- When a sliding machine door is shut, coolant could spray out between its trailing edge and the fixed wall. This part closes most of that gap.
- The door's outer face is 3,650 high, with folded edges of about 11 outside radius at top and bottom.
- The fixed wall's inner side is 76.5 in front of that face. The door slides 1,630 behind the wall, and nothing rigid may rub.
- A rubber strip 51 wide and 3 thick will be glued on and bridge the rest, up to the wall. It needs at least 20 of width to stick to.
- Sixteen a year.

A plain strip is enough, set on edge on the door's face. It is 50 wide, so it stops 26.5 short of the wall. That gap takes up any waviness of a wall nearly 5 m high as the door slides by. The rubber overlaps the steel by 25 and covers the remainder.

It is 3,626 long: 12 shorter than the door at each end, so that it sits on flat sheet and clears the rounded folds.

Laser-cut mild steel of 2.66 welds readily to the door's sheet and needs no folding. A knock of 100 N on its free edge, spread over 100 of length, bends it with 6 × 100 × 50 / (100 × 2.66²) = 42 MPa, which it survives.

The model, in build123d:

```python
"""Door baffle."""

from build123d import *

SHEET = 2.66
RIB_IN = 12
DOOR_Z = (810, 4460)
DOOR_BAFFLE_W = 50
ADD = Mode.ADD


def block(x0, x1, y0, y1, z0, z1, mode=ADD):
    with Locations(((x0 + x1) / 2, (y0 + y1) / 2, (z0 + z1) / 2)):
        Box(abs(x1 - x0), abs(y1 - y0), abs(z1 - z0), mode=mode)


x0 = 0
x1 = DOOR_BAFFLE_W
span = DOOR_Z[1] - DOOR_Z[0]
thickness = SHEET

with BuildPart() as strip:
    block(x0, x1, RIB_IN - span / 2, span / 2 - RIB_IN, 0, thickness)

result = strip.part
```
